A welded steel stand carries a laboratory cabinet of about 170 kg. Two identical cross members tie its left and right ends together.

- One joins the two rear legs, which are 38.1 mm square. The other joins two low end rails, 50.8 mm high and 38.1 mm wide.
- In both places the facing surfaces are flat, vertical and 1363.8 mm apart.
- On the rear member an upright, 38.1 mm square, stands at mid-length and presses down with up to 250 N.
- The stand goes through a baking oven once it is joined.
- Indoor use, with wet floor cleaning.
- 800 a year.

Flat, parallel faces at both ends ask for nothing more than a straight member with square cuts. I saw it from 38.1 mm square S235 tube with a 1.6 mm wall, 1363.8 mm long. The same width as the legs and the upright gives flush faces and a full seat for the upright.

With 250 N at mid-span and the ends taken as free to turn, the moment is 250 x 1.364 / 4 = 85 N m. The section modulus is about 2700 mm³, so the stress is near 31 MPa, far below the 235 MPa yield. Sag is about 1.2 mm.

Welding both ends closes the tube. A 4 mm hole in the underside, at mid-length, lets hot air out during welding and baking, and drains any water. It sits where bending is greatest, but takes only about 4% off the section's stiffness.

CAD program (CadQuery, mm):

```python
"""Stretcher."""

import cadquery as cq

W = 1440
TUBE = 38.1
TUBE_WALL = 1.6
TUBE_R = 2
SPAN_X = W - 2 * TUBE
VENT = 4

length = SPAN_X
height = TUBE

bore = (
    cq.Workplane("XY")
    .box(length, TUBE - 2 * TUBE_WALL, height - 2 * TUBE_WALL)
    .edges("|X")
    .fillet(TUBE_R - TUBE_WALL)
)
vent = (
    cq.Workplane("XY", origin=(0, 0, -height / 2))
    .circle(VENT / 2)
    .extrude(2 * TUBE_WALL, both=True)
)

result = (
    cq.Workplane("XY")
    .box(length, TUBE, height)
    .edges("|X")
    .fillet(TUBE_R)
    .cut(bore)
    .cut(vent)
)
```
